- Joins two neighbouring AA cells in series in a toy's battery bay: the plus of one, the minus of the other.
- Two per toy, 200,000 a year.
- Datum: the bay's roof inside, distances downward.
- Cell axes: 14.6 apart, 7.95 below the roof. Plus nub 5.1 across.
- The minus is reached through a coil spring, 5.5 outside, 0.5 wire, which is soldered to this part and has to be centred on it. It pushes with about 5 N.
- Groove in the bay's end wall: 0.5 deep, 24.9 wide, open at the bottom, with lips that cover 1.2 of each edge.
- Roof: 1.6 thick, with a slot 3.6 x 1 above the middle of the groove; its upper side is free for fastening.
- Current up to 0.43 A; contact must survive years of damp room air.

A flat strip with two contact points is a stamping. DC01 steel, 0.3 mm thick, forms easily, and nickel plating keeps it bright and lets the spring be soldered. The plate is 24.6 mm wide and 14.8 mm high, so it slides into the groove from below with little play.

Both cells meet the same kind of dome, 0.9 mm high and 2.6 mm across its top. On one side it touches the plus nub. On the other its foot, 4.4 mm across, fits inside the spring's 4.5 mm bore and centres it for soldering. Because the domes are alike, the part fits at either end of the bay.

No screw or glue holds it. A tag 3 mm wide passes through the slot and is folded down on the roof, where 3.6 mm of it lies flat. The fold has an inside radius of 0.5 mm, more than the strip's thickness, so that it does not crack. The corners of the outline are rounded to 0.4 mm.

CAD program (build123d, mm):

```python
"""Bridge contact. x runs up from the plate's lower edge, so the roof's inside lies at x = CONTACT_H; z runs from the end wall toward the cells.

A terminal is the bay's other kind of contact, for one cell and a wire; with bridge = True its lug and eye are left out."""

from math import pi
from build123d import *

GAP = 0.1
CELL_D = 14.3
CELL_PITCH = 14.6
BAY_H = 16.9
BAY_T = 1.6
DOOR_T = 1.7
STRIP_T, CONTACT_W, CONTACT_H, CONTACT_R = 0.3, 10, 14.8, 0.4
DOME_D, DOME_H = 2.6, 0.9  # meets a cell's plus, or centres the spring for its minus
TAG_W, TAG_FOLD, TAG_R = 3, 3.6, 0.5
LUG_Y, LUG_UP, LUG_HOLE = 2.5, 8, 1.2  # a terminal's solder lug stands this far above the roof, beside its tag
CELL_Z = DOOR_T + GAP + CELL_D / 2
DOME_X = CELL_Z - BAY_H + CONTACT_H
ADD, CUT = Mode.ADD, Mode.SUBTRACT
LOW = (Align.CENTER, Align.CENTER, Align.MIN)


def contact_outline(bridge):
    """x runs up from the door's side; the tag, and a terminal's lug, pass through the bay's roof."""
    half = (CONTACT_W + bridge * CELL_PITCH) / 2
    corners = [(0, half), (0, -half), (CONTACT_H, -half)]
    for y, length in [(0, TAG_L)] if bridge else [(-LUG_Y, TAG_L), (LUG_Y, BAY_T + LUG_UP)]:
        corners += [(CONTACT_H + x, y + way * TAG_W / 2) for x, way in ((0, -1), (length, -1), (length, 1), (0, 1))]
    return corners + [(CONTACT_H, half)]


def dome_places(bridge):
    return [(DOME_X, y) for y in ((-CELL_PITCH / 2, CELL_PITCH / 2) if bridge else (0,))]


TAG_L = BAY_T - TAG_R + pi / 2 * (TAG_R + STRIP_T / 2) + TAG_FOLD
LUG_EYE = (CONTACT_H + BAY_T + LUG_UP - TAG_W / 2, LUG_Y)


def flat_contact(bridge):
    """As stamped: a dome for each cell that it meets, and on a terminal an eye for the wire."""
    with BuildPart() as plate:
        with BuildSketch() as outline:
            Polygon(*contact_outline(bridge), align=None)
            fillet(outline.vertices(), CONTACT_R)
            if not bridge:
                with Locations(LUG_EYE):
                    Circle(LUG_HOLE / 2, mode=CUT)
        extrude(amount=STRIP_T)
        for z, mode in ((STRIP_T, ADD), (0, CUT)):
            with Locations(*[(*at, z) for at in dome_places(bridge)]):
                Cone(DOME_D / 2 + DOME_H, DOME_D / 2, DOME_H, align=LOW, mode=mode)
    return plate.part


bridge = True

flat, bend = flat_contact(bridge), Vector(CONTACT_H + BAY_T - TAG_R, 0 if bridge else -LUG_Y, STRIP_T + TAG_R)
beyond = Box(TAG_L, TAG_W + 1, 2 * bend.Z, align=(Align.MIN, Align.CENTER, Align.CENTER), mode=Mode.PRIVATE)
with BuildPart() as tag:
    add(flat)
    add(Pos(CONTACT_H + TAG_L - TAG_FOLD, bend.Y) * beyond, mode=Mode.INTERSECT)
with BuildPart() as plate:
    add(flat)
    add(Pos(bend.X, bend.Y) * beyond, mode=CUT)
    revolve(plate.faces().filter_by(Axis.X).sort_by_distance(bend)[0], Axis(bend, (0, -1, 0)), 90)
    with Locations(Pos(bend.X, 0, bend.Z) * Rot(0, -90, 0) * Pos(TAG_FOLD - TAG_L - CONTACT_H, 0, -bend.Z)):
        add(tag.part)

result = plate.part
```
